The lower block of a pipetting channel joins pump, tip tube and lift. 600 a year. Datum: tip axis x = y = 0, underside z = 0.

- Lift spine, 8 x 16, stands over x = -37.5 to -29.5 from z = 14, with M3 threads at x = -33.5, y = ±4.5.
- Pump, from above on the tip axis: shoulder at z = 16, M5 stem 6.5 long, O-ring 4 x 1.
- Tube bush, 5 x 5.5, pressed in below it.
- Pressure sensor on top at x = -11, M3 port 5 long, open to the pump's air.
- 10 mm motor at x = -22, face at z = 8, with a 3 mm screw running down.
- 4 mm pin sliding at (-11, 5.2); lead of 0.8 at (-27, -6.3).
- Like blocks pass at 18 pitch in y. Facing ones interleave at 9, their broad bodies starting at x = 5.
- Peaks: pump 40 N, motor 60 N. Airtight.

Two pitches shape the block. Its body is 17.5 wide, leaving 0.5 to the next at 18. From x = -5 it narrows to a tongue 8.5 wide ending at 4.25, which slips between the tongues of the facing blocks at 9.

I mill it from aluminium, 16 high. The pump's M5 thread, the 5.6 seat of its O-ring and the 4.97 press seat of the tube bush share one axis. A 2.03 cross bore at z = 7.5 meets that axis between pump stem and bush and runs on to the sensor's port. It is drilled from the tongue's front, where a 2 mm plug closes it, so no air passage needs a separate cover. The plug is 0.03 loose, so it is set in retaining compound, which makes it airtight.

The O-ring is 6 across, 0.4 more than its seat, and a square mouth could cut it as the pump is screwed in, so that it leaks. The mouth therefore has a lead-in to 6.2, 0.3 deep, which takes the ring in with 0.1 to spare all round. The ring seals at the middle of its cord, at least 0.5 below the pump's shoulder, and so clear of the lead-in.

The spine stands in a 2 mm step and is pulled down by two countersunk screws from below. The motor sits in a 10.1 bore, 8 deep, with a set screw from the side. The pin's 4.03 guide uses the full height, which keeps it from tilting.

CAD program (CadQuery, mm):

```python
"""Head block. Joins spine, pump and pipette tube, and leads the air to the pressure sensor.

Here z counts from the bench under the machine: the block's underside, z = 0 in the brief, lies at z = 504.
"""

import cadquery as cq

PITCH = {3: 0.5, 5: 0.8}
CLEAR = {3: 3.4}
PRESS = 0.03  # twice the scatter of a reamed hole and a ground pin together
SLIP = 0.03
LEAD_IN = 0.3

HALF_T, TONGUE = 17.5 / 2, 4.25
HEAD_Z = (504, 520)
Z_SEAT = -45 + 8
Z_SPINE_X = (Z_SEAT - 0.5, Z_SEAT + 7.5)
Z_SPINE_Z = HEAD_Z[1] - 2
BLOCK_END = -5
CLAMP_X = -22
CLAMP_MOTOR_D = 10
PORT_X = -11
AIR_Z = 511.5
YOKE_PIN = (-11, 5.2)
LEVEL_LEAD = (-27, -6.3)
TUBE_BUSH = (5, 5.5)
SEAL_SEAT = (5.6, 1.4)


def tap(work, points, m, depth):
    """Tapped holes, each with its core drilled two pitches deeper."""
    pitch = PITCH[m]
    work = work.pushPoints(points).hole(m, depth)
    return work.pushPoints(points).hole(round(m - pitch + 0.01, 1), depth + 2 * pitch)


def seats(work, points, d, depth):
    """Holes that take a pin or a bush, each with its lead-in."""
    return work.pushPoints(points).cskHole(d, d + 2 * LEAD_IN, 90, depth)


low, top = HEAD_Z
half = [(Z_SPINE_X[0], HALF_T), (BLOCK_END, HALF_T), (BLOCK_END, TONGUE), (TONGUE, TONGUE)]

part = (
    cq.Workplane("XY", origin=(0, 0, low))
    .polyline(half + [(x, -y) for x, y in reversed(half)])
    .close()
    .extrude(top - low)
    .edges("|Z and (<X or >X or <Y or >Y)")
    .fillet(1)
    .edges("|Z")
    .edges(cq.selectors.BoxSelector((BLOCK_END - 1, -TONGUE - 1, low), (BLOCK_END + 1, TONGUE + 1, top)))
    .fillet(1.5)
)

# Seat of the spine's foot
spine_seat = cq.Workplane("XY", origin=(sum(Z_SPINE_X) / 2, 0, Z_SPINE_Z)).box(
    Z_SPINE_X[1] - Z_SPINE_X[0], 2 * HALF_T, top - Z_SPINE_Z, centered=(True, True, False)
)
part = part.cut(spine_seat)

# Holes from above
part = part.faces(">Z").workplane(origin=(0, 0, 0))
part = tap(part, [(0, 0)], 5, 7.8)
part = seats(part, [(0, 0)], *SEAL_SEAT)  # its lead-in is wider than the O-ring, which so goes in uncut
part = part.pushPoints([(0, 0), LEVEL_LEAD]).hole(2.2)
part = tap(part, [(PORT_X, 0)], 3, 9)
part = part.pushPoints([(CLAMP_X, 0)]).cboreHole(3.4, CLAMP_MOTOR_D + 0.1, 8)

# Holes from below, where y runs the other way
part = part.faces("<Z").workplane(origin=(0, 0, 0))
part = (
    part.pushPoints([(sum(Z_SPINE_X) / 2, y) for y in (-4.5, 4.5)])
    .cskHole(CLEAR[3], 2 * 1.12 * 3, 90, Z_SPINE_Z - low)
)
part = seats(part, [(0, 0)], TUBE_BUSH[0] - PRESS, TUBE_BUSH[1])
part = seats(part, [(YOKE_PIN[0], -YOKE_PIN[1])], 4 + SLIP, top - low)

# Air channel from the tongue's end to the port
air = cq.Workplane("YZ", origin=(TONGUE, 0, AIR_Z)).circle((2 + SLIP) / 2).extrude(-(TONGUE - PORT_X))

# Side hole into the clamp motor's bore
clamp_side = cq.Workplane("XZ", origin=(CLAMP_X, -HALF_T, top - 4)).circle(3 / 2).extrude(-HALF_T)

result = part.cut(air).cut(clamp_side)
```
